- Job: closes the outer end of a robot's wheel hub and keeps the hub on its keyed shaft.
- Datum: the hub's outer face, on the wheel axis.
- Hub: face 84.8 mm across, bore 28 mm with a keyway, six M5 threads on a 50 mm circle, the first 30° from the keyway.
- Shaft: its end lies 0.5 mm below the hub's face and has a central M8 thread. A shoulder on the shaft backs the hub's inner end.
- Wheel rim: its 85 mm centre hole is slipped over the cap after the cap is fitted, and comes off for a tyre change with the cap in place.
- Load: 1.3 kN outward on the hub, when half the robot's weight scrubs sideways on one wheel.
- Environment: mud, rain and kerbs.
- Number: 120 a year.

The cap has to pull the hub home and still let the rim pass. It is a plain disc, turned from 6061 bar, 84 mm across, so that it goes through the rim's 85 mm hole.

It bears on the hub only. The 0.5 mm gap over the shaft's end lets the central M8 screw draw the hub against the shaft's shoulder before the cap can touch the shaft.

All seven screws are countersunk, so nothing stands out to catch a kerb. The M8 head is 5 mm deep, and the 8 mm thickness leaves 3 mm of metal beneath it. A 1.5 mm chamfer on the outer edge guides the rim on.

CAD program (OpenSCAD, mm):

```openscad
// Hub cap. Z runs outward along the wheel axis from the robot's centre plane, so the hub's outer face, on which the cap lies, is at z = 320; x points to the keyway.

$fn = 96;

RIM_DISC_X = 316;
RIM_DISC_T = 4;
WHEEL_PILOT = 85;
CAP_X = RIM_DISC_X + RIM_DISC_T;
CAP_T = 8;
CAP_PCD = 50;

// ISO 10642 screws: [thread, head, clearance hole] diameters
M5_SUNK = [5, 11.2, 5.5];
M8_SUNK = [8, 17.92, 9];

CHAMFER = 1.5;
eps = 0.01;

module ring_of(count, pcd, z = 0, start = 0) {
    for (k = [0 : count - 1])
        rotate([0, 0, start + 360 * k / count])
            translate([pcd / 2, 0, z])
                children();
}

// Clearance hole and countersink for a screw, down from the middle of its head's seat.
module clear(screw, grip) {
    d = screw[0];
    head = screw[1];
    sink = (head - d) / 2;

    translate([0, 0, -grip - eps])
        cylinder(d = screw[2], h = grip + 2 * eps);
    // 90 degree countersink, carried on past the face
    translate([0, 0, -sink])
        cylinder(r1 = d / 2, r2 = head / 2 + eps, h = sink + eps);
}

module blank() {
    r = (WHEEL_PILOT - 1) / 2;
    rotate_extrude()
        polygon([
            [0, 0],
            [r, 0],
            [r, CAP_T - CHAMFER],
            [r - CHAMFER, CAP_T],
            [0, CAP_T]
        ]);
}

difference() {
    translate([0, 0, CAP_X])
        blank();

    // Hub cap screws
    ring_of(6, CAP_PCD, CAP_X + CAP_T, 30)
        clear(M5_SUNK, CAP_T);

    // Hub shaft screw
    translate([0, 0, CAP_X + CAP_T])
        clear(M8_SUNK, CAP_T + 0.5);
}
```
